Two equal boards make the floor of a square turning deck on which foam blocks of up to 384 kg are pushed about, and on which people may kneel.

From the deck's centre, with x along the seam between the boards:
- The steel frame is 2,000 mm square. Its members leave 275 mm clear between them, and one 50 mm wide member lies under the seam.
- An edge trim, a 20 mm angle 3 mm thick, stands round the outside, flush with the frame. Its upper leg lies on the boards. M4 screws pass through it into the frame, 988 mm from the centre lines, at ±250 and ±750 mm along each side.
- The seam member has M4 threads 12 mm either side of the seam, at the same four places.
- A 3 mm mat is glued over the boards, so nothing may stand proud.
- 80 a year.

Plywood spans the gaps, takes glue for the mat and is light enough to lift in by hand. A person of 1,000 N at mid-span, spread over 200 mm, gives 1,000 × 275 / 4 = 69 N m on a modulus of 200 × 18² / 6 = 10,800 mm³, or 6 MPa. So 18 mm is ample, and the trim's 20 mm leg hides nearly all of the edge.

Each board is sawn to 1,994 x 997 mm. It stops 3 mm inside the frame on three sides, which is the thickness of the trim, and meets its twin on the centre line.

Along the outside there are eight plain 4.5 mm holes, because the trim's own screws pass through and clamp the board. Along the seam the four holes are countersunk, so the heads lie flush under the mat.

CAD program (build123d, mm):

```python
"""Deck board."""

from itertools import product as grid
from build123d import *

RIGHT = (1, 0, 0)
BACK = (0, 1, 0)
DOWN = (0, 0, -1)
UP = (0, 0, 1)
CUT = Mode.SUBTRACT
CLEAR = {3: 3.4, 4: 4.5, 5: 5.5, 6: 6.6, 8: 9, 10: 11, 12: 13.5, 16: 17.5}
DECK = 2000
BOARD_T = 18
MAT_T = 3
DECK_SCREWS = (-750, -250, 250, 750)
DECK_SCREW_IN = 12
BOARD_SEAM_SCREW = 12


def at(point, z=UP, x=None):
    """A place with its origin at the point and its z and x axes along these ways."""
    z = Vector(z).normalized()
    x = Vector(x) if x is not None else Vector(BACK if abs(z.X) > 0.6 else RIGHT)
    return Plane(point, x_dir=x - z * x.dot(z), z_dir=z).location


def level(points, z):
    return [(x, y, z) for x, y in points]


def block(x0, x1, y0, y1, z0, z1, mode=Mode.ADD):
    with Locations((x0, y0, z0)):
        Box(x1 - x0, y1 - y0, z1 - z0, align=Align.MIN, mode=mode)


def boss(d, length, *points, way=UP, mode=Mode.ADD):
    with Locations(*[at(p, way) for p in points or [(0, 0, 0)]]):
        Cylinder(d / 2, length, align=(Align.CENTER, Align.CENTER, Align.MIN), mode=mode)


def drill(d, depth, points, way=UP):
    boss(d, depth, *points, way=way, mode=CUT)


def countersink(d, depth, points, way=DOWN):
    """Clearance holes for ISO 10642 heads."""
    drill(CLEAR[d], depth, points, way)
    with Locations(*[at(p, way) for p in points]):
        Cone(1.12 * d, d / 2, 0.62 * d, align=(Align.CENTER, Align.CENTER, Align.MIN), mode=CUT)


with BuildPart() as p:
    half = DECK / 2 - MAT_T
    block(-half, half, 0, half, 0, BOARD_T)
    rim = DECK / 2 - DECK_SCREW_IN
    drill(CLEAR[4], BOARD_T, level([(x, rim) for x in DECK_SCREWS] + list(grid((-rim, rim), DECK_SCREWS[2:])), 0))
    countersink(4, BOARD_T, [(x, BOARD_SEAM_SCREW, BOARD_T) for x in DECK_SCREWS])

result = p.part
```
